Each flank of a driverless pallet carrier needs a base member. Measure lengths from its middle and heights from the floor.

It fits between cross walls 1,458 mm apart, and its front 609 mm rest on a floor plate at 36.5 mm. The side wall stands on it at 100 mm, with feet from -115 to 115 mm and from 523 to 729 mm towards both ends. Count on no help between the feet. There, at 191 and 463 mm towards the rear, two battery beams join its inner side and bring up to 0.9 kN each.

The outer side carries a contact edge on five M4 screws, 330 mm apart about the middle, 65 mm above the floor. They reach 4 mm in. A castor sweeps the space beyond 60 mm inward of that side.

Dry factory air, some knocks. We need 40 a year.

The height is settled: 63.5 mm between floor plate and side wall. What remains is to bridge the 408 mm between two feet and to hold small screws.

I saw it from rectangular S235 tube, 38.1 x 63.5 x 3 mm and 1,458 mm long. The two beams bend it with about 66 N m, and 66 N m / 8.9 cm³ is 7 MPa, so strength is no issue. A closed section also resists the twist from knocks on its outer side, which an open channel would do poorly. At 38.1 mm wide it stays well clear of the castor.

The five M4 threads are tapped straight into the outer wall, since 3 mm gives four turns and the screws reach only 4 mm in. Nothing has to be held inside the tube. The hole pattern is symmetrical about the middle, so one part serves both flanks. It needs only sawing, drilling and tapping, and S235 welds readily to the walls and beams around it.

The model, in CadQuery:

```python
"""Sill. Its outer side looks to +x, and its top to -y. z = 0 is the middle of its length, and y = 0 lies 68.25 above the floor."""

import cadquery as cq


def row(count, pitch):
    return [(k - (count - 1) / 2) * pitch for k in range(count)]


DECK = 729  # half its length
SILL_W, SILL_H, SILL_WALL, SILL_R, SILL_TOP = 38.1, 63.5, 3, 6, 100
EDGE_Z = 65
EDGE_SCREWS = row(5, 330)


def box_tube(w, h, wall, r, length):
    outer = cq.Workplane("XY").box(w, h, length).edges("|Z").fillet(r)
    inner = cq.Workplane("XY").box(w - 2 * wall, h - 2 * wall, length).edges("|Z").fillet(r - wall)
    return outer.cut(inner)


sill = box_tube(SILL_W, SILL_H, SILL_WALL, SILL_R, 2 * DECK)
sill = (
    sill.copyWorkplane(cq.Workplane("YZ", origin=(SILL_W / 2, 0, 0)))
    .pushPoints([(SILL_TOP - SILL_H / 2 - EDGE_Z, z) for z in EDGE_SCREWS])
    .hole(4, SILL_WALL + 1)
)

result = sill
```
